The front rim of a camera turntable has a glowing strip. I need the frame that holds the light guide in the rim and hides the gap round it.

Take the turntable's axis and underside as datum, front being -y. The turntable is 85 mm across. Its rim has a slot 58 wide and 4 high with round ends, centred at z = 3.5, open at the back into a pocket of 40 mm radius. The guide is a 1.5 mm acrylic sheet, 53 mm wide, at the same height, its front edge flush with the rim. A light board inside reaches out to 39 mm radius.

The turntable turns close to a fixed case, so nothing may stand out from the rim. Dry, no load. We need 25 a year.

It is a thin curved strip with a slot through it, and at this number printing in black nylon is the simplest way to get the curve, the round ends and the slot together. Black nylon also keeps the light to the guide's edge.

The outside is 57.7 x 3.7 mm, which leaves 0.15 mm all round for glue. The front follows a radius of 42.35 mm, so it sits just inside the rim. The back is at 39.5 mm, half a millimetre clear of the light board, which makes the strip 2.85 mm deep.

The guide's slot is 53.3 x 1.8 mm. Above and below it there is just under 1 mm of nylon, and about 2 mm at each end. The guide slides in from the front and is bonded, and the pair then goes into the rim as one unit.

CAD program (CadQuery, mm):

```python
"""Light bezel."""

import cadquery as cq

TURNTABLE_D, TURNTABLE_T = 85, 8
LIGHT_W, LIGHT_H, LIGHT_Z, GUIDE_W, GUIDE_T = 58, 4, 3.5, 53, 1.5
BAY_R = 40
LIGHT_FLOOR_Y = -27
PRINT_PLAY = 0.15


def light_slot(play=0):
    return cq.Workplane("XZ", origin=(0, LIGHT_FLOOR_Y, LIGHT_Z)).slot2D(
        LIGHT_W - 2 * play, LIGHT_H - 2 * play
    )


turntable = cq.Workplane("XY").circle(TURNTABLE_D / 2 - PRINT_PLAY).extrude(TURNTABLE_T)
bay = cq.Workplane("XY").circle(BAY_R - 0.5).extrude(TURNTABLE_T)
guide = cq.Workplane("XY", origin=(0, 0, LIGHT_Z)).box(
    GUIDE_W + 2 * PRINT_PLAY, 2 * TURNTABLE_D, GUIDE_T + 2 * PRINT_PLAY
)

bezel = (
    light_slot(PRINT_PLAY)
    .extrude(TURNTABLE_D / 2)
    .intersect(turntable)
    .cut(bay)
    .cut(guide)
)

result = bezel
```
